- Two of these stand across a small underwater vehicle and hold its two pressure tubes. Heights are from the ground line, widths from the centreline.
- Electronics tube: 110 mm across, axis at 150, laid in from above and clamped down by M4 screws at ±67.
- Battery pod: 74 mm across, axis at 54. It is pushed in from astern by hand, and its nose, which has a 3 mm chamfer, may droop over the 112 mm between the saddles.
- Floor: upper face at 14, M5 screws from below at ±44.
- Deck: underside at 137, M5 screws from above at ±77.
- Two 5 mm rods pass fore and aft at ±41, height 92, and hold foam blocks.
- On the forward one, a lamp lead is clipped to each flank with an M4 screw at height 44; both are to be alike.
- The tubes weigh 2.2 and 2.5 kg, shared by both saddles, with knocks on deck. Fresh and sea water.
- 60 a year.

One flat piece can hold both tubes and also be the post between floor and deck, so I rout it from polypropylene plate. It doesn't corrode or scratch the anodised tubes.

The thickness is 20 mm: an M5 thread in the middle of the edge keeps 7.5 mm on each side, and the tubes get a broad bearing.

The upper tube lies in an open 110 mm seat. The pod gets a closed hole of 74.4 mm, so it slides with 0.4 mm of play. Over the 18 mm of plain hole, that play lets the nose droop by up to 2.5 mm on its way to the forward saddle. A 2 mm chamfer on the after face, together with the pod's own 3 mm, catches it.

The axes leave little between the holes: 3.8 mm of web, and 2.8 mm under the pod, each 2 mm less at the chamfer. The floor backs the lower one. The upper one can give a little, and the load then goes down the flanks, which are 16.8 mm wide beside the pod. Above that the outline widens from 54 to 85 mm each side, to reach the deck and clamp screws.

CAD program (CadQuery, mm):

```python
"""Saddle."""

import cadquery as cq

PITCH = {2: 0.4, 2.5: 0.45, 3: 0.5, 4: 0.7, 5: 0.8, 6: 1}
CLEAR = {2: 2.4, 3: 3.4, 4: 4.5, 5: 5.5, 6: 6.6}
SIDES = (-1, 1)
PLATE_T = 12
EDGE_THREAD = 17
FLOOR_Z = 2
FLOOR_TOP = FLOOR_Z + PLATE_T
DECK_Z = 137
SADDLE_T = 20
SADDLE_R = 6
SADDLE_HALF = 54
SADDLE_OUTLINE = [(SADDLE_HALF, FLOOR_TOP), (SADDLE_HALF, 60), (85, 125), (85, DECK_Z)]
SADDLE_FOOT_Y, SADDLE_DECK_Y = 44, 77
CLAMP_Y = 67
CLAMP_THREAD = 13
CLIP_THREAD = 11
SADDLE_CLIP_Z = 44
BELLY_ROD = (41, 92)
HULL_Z = 150
HULL_D = 110
POD_Z = 54
POD_D = 74
POD_PLAY = 0.4
SADDLE_LEAD_IN = 2


def mirrored(points):
    """The whole outline of which points are the right half."""
    return [*points, *((-x, y) for x, y in reversed(points))]


def facing(origin, way):
    """A workplane whose z points out of a face."""
    return cq.Workplane(cq.Plane(origin=origin, normal=way))


def drill_depth(d, depth):
    return depth + 3 * PITCH[d]


def tapped(body, at, way, d, depth):
    """The body with a blind tapped hole at a place."""
    thread = facing(at, way).circle(d / 2).extrude(-depth)
    drill = facing(at, way).circle((d - PITCH[d]) / 2).extrude(-drill_depth(d, depth))
    return body.cut(thread).cut(drill)


SADDLE_HOLES = [((s * y, z, SADDLE_T / 2), (0, way, 0), d, depth) for s in SIDES for y, z, way, d, depth in (
    (SADDLE_FOOT_Y, FLOOR_TOP, -1, 5, EDGE_THREAD), (SADDLE_DECK_Y, DECK_Z, 1, 5, EDGE_THREAD), (CLAMP_Y, DECK_Z, 1, 4, CLAMP_THREAD))]
SADDLE_HOLES += [((s * SADDLE_HALF, SADDLE_CLIP_Z, SADDLE_T / 2), (s, 0, 0), 4, CLIP_THREAD) for s in SIDES]

SADDLE_ROD_HOLES = [(s * BELLY_ROD[0], BELLY_ROD[1]) for s in SIDES]

hull = cq.Workplane("XY").center(0, HULL_Z).circle(HULL_D / 2).extrude(SADDLE_T)
pod = cq.Workplane("XY").center(0, POD_Z).circle((POD_D + POD_PLAY) / 2).extrude(SADDLE_T)
rods = cq.Workplane("XY").pushPoints(SADDLE_ROD_HOLES).circle(CLEAR[5] / 2).extrude(SADDLE_T)

saddle = (
    cq.Workplane("XY")
    .polyline(mirrored(SADDLE_OUTLINE))
    .close()
    .extrude(SADDLE_T)
    .edges("|Z and (not <Y) and (not >Y)")
    .fillet(SADDLE_R)
    .cut(pod)
    .faces(">Z")
    .edges(cq.selectors.RadiusNthSelector(-1))
    .chamfer(SADDLE_LEAD_IN)
    .cut(hull)
    .cut(rods)
)
for at, way, d, depth in SADDLE_HOLES:
    saddle = tapped(saddle, at, way, d, depth)

result = saddle
```
